Both sides of our prosthetic knee's hub end in a shallow recess where the axle's head and its screw show. We need a cover for it, 800 a year, for the left and the right side.

Measured from the knee's axis, the recess is a 54 mm disc, 1.7 mm deep. A round bite of 13 mm radius, centred 36 mm out, is taken from its edge, with corners rounded to 4 mm. The bite leaves room for an adjusting key and must stay open. Three holes of 4 mm, 3.7 mm deep, lie on a 20 mm radius at 60, 180 and 300° from the bite's centreline. The axle's head and its screw end 0.1 mm below the recess's floor. The two sides mirror each other.

The cover carries no load but meets knocks, sweat and trouser cloth, so nothing may stand above the rim. It stays on for good. There is money for one small tool.

The one tool has to serve two mirrored recesses. The recess is symmetrical about the bite's centreline, so a cap with the same symmetry fits either side.

PC-ABS, injection moulded, takes knocks and sweat. The plate is 1.6 mm thick and sits 0.1 mm below the rim. It keeps 0.4 mm clear of the recess all round, which absorbs shrinkage and leaves an even line. A 0.4 mm chamfer on the outer edge keeps cloth from catching.

Three pegs of 3.8 mm, 3 mm long, drop into the 4 mm holes. They set the angle, and the 0.1 mm round each one holds adhesive. Each peg is cored with a 2 mm hole. That leaves a 0.9 mm wall, so there is no thick lump behind the visible face to draw a sink mark. Small chamfers at the tips help the pegs find their holes.

The part in CadQuery (millimetres):

```python
"""Hub cap. Drawn with its notch along x, so that one piece fits both sides."""

import math
import cadquery as cq

HUB_R = 31
RIM = 4
NOTCH_AT, NOTCH_R, NOTCH_BLEND = 36, 9, 8  # leaves room for the adjusting key when the leg is straight
CAP_T = 1.6
CAP_GAP = 0.4
PEG_D, PEG_CORE, PEG_L, PEG_CIRCLE, PEG_ANGLES = 4, 2, 3, 20, (60, 180, 300)


def polar(r, angle):
    return r * math.cos(math.radians(angle)), r * math.sin(math.radians(angle))


def notched_disc(thickness, less=0):
    """The notched disc, seen from the side."""
    notch = cq.Workplane("XY").center(NOTCH_AT, 0).circle(NOTCH_R + less).extrude(thickness)
    return (
        cq.Workplane("XY")
        .circle(HUB_R - less)
        .extrude(thickness)
        .cut(notch)
        .edges("|Z")
        .fillet(NOTCH_BLEND - less)
    )


pegs = cq.Workplane("XY").pushPoints([polar(PEG_CIRCLE, a) for a in PEG_ANGLES])

cap = (
    notched_disc(CAP_T, RIM + CAP_GAP)
    .faces(">Z")
    .edges()
    .chamfer(0.4)
    .union(pegs.circle(PEG_D / 2 - 0.1).extrude(-PEG_L))
    .faces("<Z")
    .edges()
    .chamfer(0.3)
)
cores = (
    cq.Workplane("XY")
    .pushPoints([polar(PEG_CIRCLE, a) for a in PEG_ANGLES])
    .circle(PEG_CORE / 2)
    .extrude(-PEG_L)
)

result = cap.cut(cores)
```
